This bar forms the front of a hinged vacuum frame, 620 x 540 mm outside, and 200 are needed a year. At both ends it meets a side bar in a 45 degree mitre, joined by a key 20.5 x 12 mm that reaches 60 mm from the corner and has an M3 thread 32 mm from it; a lid's foam rests on the bar's top, 20 mm above its underside, and a light window starts 70 mm in from its outer face. Measured from that face and the bar's middle, four M3 screws 173 mm apart and 8 mm in clamp a membrane and a 2 mm strip underneath, a foam seal 19 to 25 mm in is squeezed by 1.8 mm and pushes up with 70 N along the bar (260 x 582 / 2168), hard stops lie 25 to 31 mm in, and a handle's M6 screws, 40 mm either side at mid-height, take a 90 N pull.

Foam pressure along 620 mm decides the section: if the bar bows, the seal loosens in the middle. A hollow 30 x 20 mm bar of 6063-T6 aluminium, held at its ends, bows by 5 x 70 x 620³ / (384 x 70,000 x 16,000) = 0.19 mm, a small part of the 1.8 mm squeeze. Its 30 mm width covers the seal and 5 of the stops' 6 mm.

The section is constant, so it is extruded, sawn to its mitres, drilled, tapped and anodised black. An extrusion also lets each wall have its own thickness:

- **Underside, 4 mm:** gives the M3 clamp screws more than seven turns of thread.
- **Outer wall, 6 mm:** carries the handle. Its screws go in through 11 mm holes in the inner wall and bear on this one, so no head stands out.
- **Top and inner wall, 3 mm:** the top takes the countersunk screws of the corner keys.

The cavity, 21 x 13 mm, lets the keys slide in with 0.5 mm of play across and 1 mm in height.

The model, in FreeCAD:

```python
"""Front bar."""

import FreeCAD as App
import Part
from FreeCAD import Vector

W = 620
M3 = 3.4
M6 = 6.6
BAR_W, BAR_H = 30, 20
BAR_OUT, BAR_LOW, BAR_WALL = 6, 4, 3  # outer wall, which bears the handle; underside, which takes the clamp screws' threads; top and inner wall
CORNER_SCREW = (32, 16.5)
CLAMP_IN = 8
CLAMP_PITCH = 173
CLAMPS = {"Long": (W - 4, 4)}  # length, screws
HANDLE_PITCH = 80

SIDES, UP, DOWN, REAR = (-1, 1), Vector(0, 0, 1), Vector(0, 0, -1), Vector(0, 1, 0)


def bar_holes():
    """The cutters of all the holes in the bar."""
    screws = CLAMPS["Long"][1]
    holes = [Part.makeCylinder(3 / 2, BAR_LOW, Vector((k - (screws - 1) / 2) * CLAMP_PITCH, CLAMP_IN, 0), UP) for k in range(screws)]
    for s in SIDES:
        at = Vector(s * (W / 2 - CORNER_SCREW[0]), CORNER_SCREW[1], BAR_H)
        holes.append(Part.makeCylinder(M3 / 2, BAR_WALL, at, DOWN))
        holes.append(Part.makeCone(3.36, M3 / 2, 3.36 - M3 / 2, at, DOWN))
    # the handle's screws pass the inner wall and bear on the thick one
    for s in SIDES:
        x = s * HANDLE_PITCH / 2
        holes.append(Part.makeCylinder(11 / 2, BAR_WALL, Vector(x, BAR_W, BAR_H / 2), Vector(0, -1, 0)))
        holes.append(Part.makeCylinder(M6 / 2, BAR_OUT, Vector(x, 0, BAR_H / 2), REAR))
    return holes


half = W / 2
profile = Part.makePolygon([
    Vector(-half, 0, 0),
    Vector(half, 0, 0),
    Vector(half - BAR_W, BAR_W, 0),
    Vector(BAR_W - half, BAR_W, 0),
    Vector(-half, 0, 0),
])
bar = Part.Face(profile).extrude(Vector(0, 0, BAR_H))
bar = bar.cut(Part.makeBox(W, BAR_W - BAR_OUT - BAR_WALL, BAR_H - BAR_LOW - BAR_WALL, Vector(-half, BAR_OUT, BAR_LOW)))
for hole in bar_holes():
    bar = bar.cut(hole)

result = bar.removeSplitter()
Part.show(result)
```
